In a toy's gear train, a loose gear drives its shaft by friction only, as a slip clutch. This part is the clutch's other face and passes the drive on.

Datum: a step on the shaft, z = 0, with z pointing away from the loose gear (mm).
- Shaft: 1.5 across for z > 0, and knurled next to the step; the step is 2.2 across. The part must stop on the step and turn with the shaft.
- Loose gear: its flat back lies at z = 0 and is pressed on with 1.1 N. It slips at about 0.7 N mm.
- Driven gear: 26 teeth, module 0.4, 20 degrees, profile shift −0.35, axis 7.0 away, teeth from z 0.46 to 1.76.
- A fixed boss has its face at z 3.6.
- 2,150 rpm, greased, indoors.
- 300,000 a year.

The centre distance settles the tooth count: 7.0 = 0.4 × (n + 26)/2 gives nine. So few teeth are weak at the root, so I shift the profile by +0.35, which the driven gear's −0.35 matches. At slip the tooth force is only 0.7/1.8 = 0.4 N.

It is moulded in acetal, which slides well both as a gear and as a clutch face. The bore is 1.46 mm, a 0.04 mm press on the knurled shaft. I use nearly all the length there is, 3.5 mm, for grip; that leaves 0.1 mm to the boss.

The clutch face must be flat, so the gate goes on the other end. That end can touch the boss, so the gate's stub lies in a pocket 0.5 mm deep, in the end of one tooth. The driven gear doesn't reach that far. Teeth and bore are formed in the same half of the mould, so they run true to each other.

CAD program (build123d, mm):

```python
"""Pinion. z = 0 is the end next to the fixed boss, and z points toward the loose gear: the clutch face, on the shaft's step, is at z = 3.5."""

import math
from build123d import *

DRAFT = 0.6  # degrees, on the gate's pocket; teeth and bore are straight
SLOPE = math.tan(math.radians(DRAFT))
PRESS = 0.04  # interference of shafts in acetal; knurls are drawn plain
LEAD = 0.3  # lead-in chamfers
SHAFT_D = 1.5
MODULE, PRESSURE_ANGLE, BACKLASH = 0.4, 20, 0.08
PINION = 9
SHIFT = 0.35  # on the pinions, and taken off the gears
PINION_L = 3.5
PINION_GATE = (MODULE * PINION / 2, 0.6)
GATE_SINK = 0.5  # the pockets that take their stubs
SIDES = (-1, 1)


def post(d, z0, z1):
    """A round post or core pin, d across at z0, that narrows by the draft toward z1."""
    return Solid.make_cone(d / 2, d / 2 - abs(z1 - z0) * SLOPE, abs(z1 - z0), Plane((0, 0, z0), z_dir=(0, 0, z1 - z0)))


def rod(a, b, d):
    return Solid.make_cylinder(d / 2, math.dist(a, b), Plane(a, z_dir=Vector(b) - Vector(a)))


def mouth(d, z, way, lead=LEAD):
    """The lead-in of a bore of d that opens at z toward way (1 up, -1 down)."""
    return Solid.make_cone(d / 2 + lead, d / 2 - LEAD, lead + LEAD, Plane((0, 0, z), z_dir=(0, 0, -way)))


def gear_outline(teeth, shift):
    """Involute teeth, the first on +x."""
    alpha = math.radians(PRESSURE_ANGLE)
    pitch = MODULE * teeth / 2
    base, root, tip = pitch * math.cos(alpha), pitch + MODULE * (shift - 1.25), pitch + MODULE * (min(shift, 0.2) + 1)
    half = (MODULE * (math.pi / 2 + 2 * shift * math.tan(alpha)) - BACKLASH / 2) / (2 * pitch) + math.tan(alpha) - alpha

    def flank(r, tooth, side):
        roll = math.acos(min(base / r, 1))
        turn = 2 * math.pi * tooth / teeth + side * (half - math.tan(roll) + roll)
        return r * math.cos(turn), r * math.sin(turn)

    start = max(base, root)
    edges = []
    for k in range(teeth):
        for side in SIDES:
            edges.append(Edge.make_three_point_arc(*(flank(r, k, side) for r in (start, (start + tip) / 2, tip))))
            if root < start:
                edges.append(Edge.make_line(flank(root, k, side), flank(start, k, side)))
        edges += [Edge.make_line(flank(tip, k, -1), flank(tip, k, 1)), Edge.make_line(flank(root, k, 1), flank(root, k + 1, -1))]
    return Face(Wire(edges))


def teeth_between(teeth, shift, z0, z1):
    return Solid.extrude(Pos(0, 0, z0) * gear_outline(teeth, shift), (0, 0, z1 - z0))


def gear_bore(d, z0, z1):
    """A bore from z0, with its lead-in at z1."""
    return rod((0, 0, z0), (0, 0, z1), d) + mouth(d, z1, z1 - z0, LEAD / 2)


def gate_pocket(gate, face, way):
    """It is sunk toward way into the face at z = face, so that the gate's stub touches nothing."""
    r, d = gate
    return Pos(r, 0) * post(2 * d, face, face + way * GATE_SINK)


with BuildPart() as pinion:
    add(teeth_between(PINION, SHIFT, 0, PINION_L))
    add([gear_bore(SHAFT_D - PRESS, 0, PINION_L), gate_pocket(PINION_GATE, 0, 1)], mode=Mode.SUBTRACT)

result = pinion.part
```
